A tablet holder and a camera bracket are each clamped to a robot's round mast, 30 mm across, at a height that is set on assembly. This part is the plain half of the clamp. The opposite half has two M4 threads, 42 mm apart about the mast's axis, and its face lies 1 mm beyond the mast's centre plane. Above the camera's clamp, a cap begins 12 mm from the clamp's middle. A customer who presses the tablet's edge with 50 N, 130 mm from the axis, twists the clamp with 6.5 N m, and it must not slip. It is in plain view, indoors; 2,000 are needed a year.

At 2,000 a year, in view and with a curved shape, this suits die casting in A380: it comes out with its screw holes cored and needs only tumbling and powder coating.

It is a half shell, 18 mm high, with a 4 mm wall round the 30 mm bore and an ear on each side. Its face also stays 1 mm short of the centre plane, so the halves keep a 2 mm gap and the screws' force goes into the mast, not into each other. With two M4 screws at 2 kN each and a friction of 0.15, the clamp holds 2 x 2,000 x 2 x 0.15 x 0.015 = 18 N m against the 6.5 asked.

Each ear is a round boss 10.5 mm across, joined to the shell by a 4.5 mm web, which avoids a thick lump in the casting. The screw holes taper from 5.8 to 4.5 mm, so their cores draw and M4 still passes. The outer end of each boss is flat for the screw's head.

CAD program (build123d, mm):

```python
"""Clamp saddle. The mast's axis lies along y; z points from it toward the screws' heads."""

import math
from build123d import *

DRAFT = 1


def pair(*points):
    """Each point and its mirror image across the plane x = 0."""
    return [(side * x, *rest) for x, *rest in points for side in (1, -1)]


MAST_D = 30
CLAMP_H = 18
CLAMP_PITCH = 42
CLAMP_TOP = 19
CLAMP_GAP = 1
CUT = Mode.SUBTRACT
KEEP = Mode.INTERSECT
MIDDLE = ((0, 0),)


def slope(angle):
    return math.tan(math.radians(angle))


def level(z):
    return Plane.XY.offset(z)


def rect(plane, w, h, r=0, at=MIDDLE, turn=0):
    with BuildSketch(plane) as sketch:
        with Locations(*at):
            RectangleRounded(w, h, r, rotation=turn) if r else Rectangle(w, h, rotation=turn)
    return sketch.sketch


def disc(plane, d, at=MIDDLE, bore=0):
    with BuildSketch(plane) as sketch:
        with Locations(*at):
            Circle(d / 2)
            if bore:
                Circle(bore / 2, mode=CUT)
    return sketch.sketch


def boss(d, z0, z1, at=MIDDLE, mode=Mode.ADD, draft=DRAFT):
    """Round bosses or cored holes, d across at z0 and narrowing toward z1."""
    with Locations(*[Location((x, y, z0), (0 if z1 > z0 else 180, 0, 0)) for x, y in at]):
        return Cone(d / 2, d / 2 - abs(z1 - z0) * slope(draft), abs(z1 - z0), align=(Align.CENTER, Align.CENTER, Align.MIN), mode=mode)


CLAMP_SCREWS = pair((CLAMP_PITCH / 2, 0))


def saddle_body():
    extrude(disc(Plane.XZ, 2 * CLAMP_TOP), amount=CLAMP_H / 2, both=True)
    extrude(rect(level(CLAMP_GAP), CLAMP_PITCH, 4.5), amount=CLAMP_TOP - CLAMP_GAP - 3, taper=1.5)
    extrude(rect(level(CLAMP_GAP), 60, CLAMP_H), amount=CLAMP_TOP, taper=1.5, mode=KEEP)
    boss(10.5, CLAMP_GAP, CLAMP_TOP, CLAMP_SCREWS, draft=1.5)
    extrude(disc(Plane.XZ, MAST_D), amount=CLAMP_H, both=True, mode=CUT)


with BuildPart() as saddle:
    saddle_body()
    boss(5.8, CLAMP_GAP, CLAMP_TOP, CLAMP_SCREWS, CUT, 2)

result = saddle.part
```
